Oil for a diffusion pump's boiler is poured in here, with the pump cold and vented. At work the pipe is shut and holds vacuum.

- It stands upright on a round sight-glass boss, Ø50 outside with a 5 mm wall, whose axis is level and marks the full oil level.
- The boss has a Ø16 hole through its crown for it. Nothing may stick out into the boss's bore.
- It is shut by a screw plug, M12 × 1.5 and 12 mm long, on a copper washer of 17 mm outside and 1.5 mm thick.
- Its mouth must be at least 55 mm above the oil level, and leave 60 mm for a funnel under a cover 142 mm above that level.
- Hot silicone oil vapour inside, air outside.
- Yearly need: 200.

I turn it from stainless steel 304 bar, which welds to the boss and stands the hot oil. One clamping gives a flat sealing face square to its thread.

The outside is Ø20. After a 0.5 mm chamfer this leaves a Ø19 face, wide enough for the 17 mm washer. The body is 40 mm long, so on a Ø50 boss the mouth stands 65 mm above the oil and 77 mm below the cover.

Below the shoulder a spigot of Ø15.7 × 4 mm drops into the Ø16 hole. It holds the pipe in place for welding, and stops 1 mm short of the boss's bore.

The bore is the thread's own 10.5 mm core, carried right through: one drill, and no step to hold oil. The thread is 14 mm deep, and the plug uses 10.5 of it below the washer.

The model, in build123d:

```python
"""Fill pipe, upright: its mouth is at z = 0, 65 mm above the oil level, and its spigot points down."""

from build123d import *

PLAY = 0.3
M12_CORE = 10.5
PLUG_THREAD = 14
PIPE_D = 20
PIPE_SEAT = 16
PIPE_SPIGOT = 4
FILL_L = 40
CHAMFER = 0.5
DOWN = (Align.CENTER, Align.CENTER, Align.MAX)
length = FILL_L

with BuildPart() as part:
    Cylinder(PIPE_D / 2, length, align=DOWN)
    chamfer(part.edges().sort_by(Axis.Z)[-1], CHAMFER)
    Cylinder((PIPE_SEAT - PLAY) / 2, length + PIPE_SPIGOT, align=DOWN)
    Hole(M12_CORE / 2)
    Hole(12 / 2, PLUG_THREAD)

result = part.part
```
